The pasta machine is held to the table by a removable clamp. This is its frame; the screw, with its wing and pad, is separate.

Take x from the machine's centre, negative to the left, and z from the table top. Inside the left cover a steel bar offers a rest at z = 16.2, from x = -78.5 to -86.5. The way in is a window 18 mm wide, from z = 15.5 to 23.5. Behind the rest a plate stands at x = -76.2. The machine's base ends at x = -104. The crank's grip sweeps past outside x = -111.3, and its arm comes down to z = 32.

An M8 screw pushes up under the table at x = -83, and its pad needs 7.5 mm of height. Tables are 15 to 40 mm thick. The cook's 1 Nm on the wing makes 625 N. It must go on and off without tools. 100,000 a year.

The frame is a C that hooks through the window, so a bent flat bar does it: S355, 16 × 6 mm, drilled, tapped and chromed. That section slides through the window with 2 mm to spare each way.

The upper arm lies on the rest and stops 1 mm short of the plate. The back runs down 1 mm outside the base, from x = -105 to -111, which just keeps it inside the grip's path. The arm's top, at z = 22.2, stays below the crank's lowest point.

The lower jaw's top is at z = -53.5, so with the pad's 7.5 mm the clamp opens for tables up to 46 mm. The M8 thread goes through the full 6 mm and has 4 mm of bar on each side.

The back is the weak section. The screw pulls 25 mm from its middle: 625 N × 25 mm over 96 mm³, plus the direct pull, is about 170 MPa, half the steel's yield. The bends have a 9 mm inner radius, 1.5 times the thickness.

The part in CadQuery (millimetres):

```python
"""Clamp frame. X is the machine's x, and Y its z."""

import cadquery as cq

BASE_L = 208
BASE_TOP = 10
BAR_H = 5
HALF = 75
PLATE_T = 1.2
THICK_TABLE = 46
CLAMP_W = 16
CLAMP_T = 6
CLAMP_R = 9
CLAMP_X = -83
CLAMP_D = 8
PAD_H = 7.5
ARM_Z = BASE_TOP + PLATE_T + BAR_H + CLAMP_T / 2
JAW_Z = -THICK_TABLE - PAD_H - CLAMP_T / 2
BACK_X = -BASE_L / 2 - 1 - CLAMP_T / 2
ARM_END = -HALF - PLATE_T - 1
JAW_END = CLAMP_X + CLAMP_W / 2 + 1

frame = (
    cq.Workplane("XY")
    .polyline([
        (ARM_END, ARM_Z + CLAMP_T / 2),
        (BACK_X - CLAMP_T / 2, ARM_Z + CLAMP_T / 2),
        (BACK_X - CLAMP_T / 2, JAW_Z - CLAMP_T / 2),
        (JAW_END, JAW_Z - CLAMP_T / 2),
        (JAW_END, JAW_Z + CLAMP_T / 2),
        (BACK_X + CLAMP_T / 2, JAW_Z + CLAMP_T / 2),
        (BACK_X + CLAMP_T / 2, ARM_Z - CLAMP_T / 2),
        (ARM_END, ARM_Z - CLAMP_T / 2),
    ])
    .close()
    .extrude(CLAMP_W / 2, both=True)
)

# Inside, then outside, of the two bends
frame = (
    frame.edges("|Z")
    .filter(lambda e: abs(e.Center().x - (BACK_X + CLAMP_T / 2)) < 0.01)
    .fillet(CLAMP_R)
)
frame = (
    frame.edges("|Z")
    .filter(lambda e: abs(e.Center().x - (BACK_X - CLAMP_T / 2)) < 0.01)
    .fillet(CLAMP_R + CLAMP_T)
)

# Screw hole through the jaw
frame = frame.cut(
    cq.Workplane("XZ", origin=(CLAMP_X, JAW_Z, 0))
    .circle(CLAMP_D / 2)
    .extrude(CLAMP_T / 2, both=True)
)

result = frame
```
